Two of these hinge each roof lid of a pigeon trap. Take the hinge axis as datum, with x pointing outward, away from the lid. The pin is the lid's own edge wire, 2.2 mm thick and already welded into the lid, so it can't be threaded in endways.

Your part is welded to the underside of three roof wires, also 2.2 mm, that run parallel to the pin at x = 15, 65 and 92.5 mm. Their axes are 4.1 mm below the pin's, and the welds sink 0.3 mm. A lid wire of the same thickness passes beside the hinge, 3.5 mm away axis to axis, and must stay clear.

The lid turns through 179 degrees, and a bird may push it up with 10 N right beside one hinge. It works outdoors, unoiled. 16,000 a year.

The roof wire itself can become the hinge: it runs on past its last weld, rises and curls round the pin. I use the same 2.2 mm galvanised S355 wire as its neighbours, bent on a wire former.

The wire's axis lies 6 mm below the pin's. It turns up on a 2.5 mm centreline radius, rises 3.5 mm and closes through 270 degrees. The bore is 2.8 mm, which gives the pin 0.6 mm of play, so it turns freely without oil. The gap left at the tip is 1.4 mm, too small for the pin to escape.

The eye is formed open and curled shut once the lid is hung. Beside it, 1.3 mm stays free to the lid wire.

With 10 N on one eye, the lever to the first weld is 15 mm: 150 N·mm, or 143 MPa. The straight part is 94.5 mm long and ends 2 mm past the last weld.

The part in FreeCAD (millimetres):

```python
"""Eye wire. A roof wire that rises at the origin into a hinge eye. With a smaller turn: the open eye.
The origin is on the roof wire's axis, 6 mm straight below the hinge axis."""

from math import cos, radians, sin
import FreeCAD as App
import Part
from FreeCAD import Vector

HEIGHT = 310
WIRE = 2.2
SET_DOWN = 0.3  # how far a weld sinks two wires into each other
LAYER = WIRE - SET_DOWN
STUB = 2  # a wire's end past its last weld
ROOF_SPAN = 955
HATCH_X, HATCH = 250, 300
LID_SETBACK = 15  # from the hatch's outer edge to the lid's edge wire, which is the hinge pin
EYE_R = 2.5
EYE_TURN = 270
BORDER_X = HATCH_X + HATCH / 2
HINGE_X = BORDER_X - LID_SETBACK
HINGE_Z = HEIGHT - WIRE / 2  # four layers, downward: the lid's cross and line wires, the roof's cross and line wires
LID_Z = HINGE_Z - LAYER
CROSS_Z = LID_Z - WIRE
ROOF_Z = CROSS_Z - LAYER
EYE_STRAIGHT, EYE_RISE = ROOF_SPAN / 2 + STUB - HINGE_X, HINGE_Z - ROOF_Z - EYE_R
turn = EYE_TURN


def eye_point(angle):
    """The point of the eye after a turn of this angle."""
    a = radians(180 - angle)
    return Vector(EYE_R * cos(a), 0, EYE_R + EYE_RISE + EYE_R * sin(a))


start = Vector(EYE_STRAIGHT, 0, 0)
corner = Vector(0, 0, 0)
bend_mid = Vector(-EYE_R * sin(radians(45)), 0, EYE_R * (1 - cos(radians(45))))
bend_end = Vector(-EYE_R, 0, EYE_R)
eye_start = Vector(-EYE_R, 0, EYE_R + EYE_RISE)
eye_end = eye_point(turn)

path = [
    Part.LineSegment(start, corner).toShape(),
    Part.Arc(corner, bend_mid, bend_end).toShape(),
    Part.LineSegment(bend_end, eye_start).toShape(),
    Part.Arc(eye_start, eye_point(turn / 2), eye_end).toShape(),
]
if turn < EYE_TURN:
    direction = Vector(cos(radians(90 - turn)), 0, sin(radians(90 - turn)))
    tip = eye_end + direction * (radians(EYE_TURN - turn) * EYE_R)
    path.append(Part.LineSegment(eye_end, tip).toShape())

profile = Part.Wire(Part.Circle(start, Vector(1, 0, 0), WIRE / 2).toShape())
wire = Part.Wire(path).makePipeShell([profile], True, False)

result = wire
Part.show(result)
```
